A clear cover is wanted over the position dial of a valve actuator in an open pit, sealed to IP67 and able to take a knock from a tool. Heights are from the top of the casing's roof.

- Opening in the roof: 28 mm, with the dial's highest point 5 mm below.
- Seal: an O-ring of 2 mm section in a groove from 31 to 36.2 mm diameter, 1.4 deep.
- A screwed-on metal ring holds the window down. Its recess is 39 mm wide with its ceiling at 2.15; above that its bore narrows from 33.4 to 33.0 at its top, 7 high.
- Rain should not stand deep on the window.
- The dial must be readable over the full opening.
- -28 to 60 °C, in daylight.
- 2,000 a year.

A flat disc under the ring would leave a well almost 5 mm deep, where rain and dirt collect. I therefore raise the middle: the window is a shallow cap whose top lies about 0.35 mm below the ring's edge.

Its rim is 38 mm across and 2 mm thick. The O-ring pushes it up against the ring's recess, which leaves 0.15 mm under the rim. The 2 mm seal is then squeezed to 1.55 mm, about 22%, and the clamping screws cannot overload the plastic.

The raised part tapers from 32.4 to 31.9 mm and passes the ring's bore with clearance. Inside, it is hollow to 28 mm, the width of the opening, so nothing hides the dial. This also keeps all walls at 2 to 2.3 mm, which lets the part cool evenly and stay clear.

Polycarbonate withstands knocks that would crack acrylic. In daylight the plain grade yellows and turns brittle, so a UV-stabilised one must be ordered. It is injection-moulded and gated at the rim, under the ring.

The model, in FreeCAD:

```python
"""Window. Z = 0 is the underside of its rim, 0.15 above the top of the casing's roof."""

import FreeCAD as App
import Part
from FreeCAD import Vector

WINDOW_D = 28
WINDOW_RIM = 38
WINDOW_T = 2
BEZEL_H = 7
BEZEL_BORE = 33

d, top = BEZEL_BORE - 0.6, BEZEL_H - 0.5

rim = Part.makeCone(WINDOW_RIM / 2, (WINDOW_RIM - 0.2) / 2, WINDOW_T)
plug = Part.makeCone(d / 2, (d - 0.5) / 2, top - WINDOW_T, Vector(0, 0, WINDOW_T))
bore = Part.makeCone(WINDOW_D / 2, (WINDOW_D - 0.5) / 2, top - WINDOW_T)

result = rim.fuse(plug).cut(bore).removeSplitter()
Part.show(result)
```
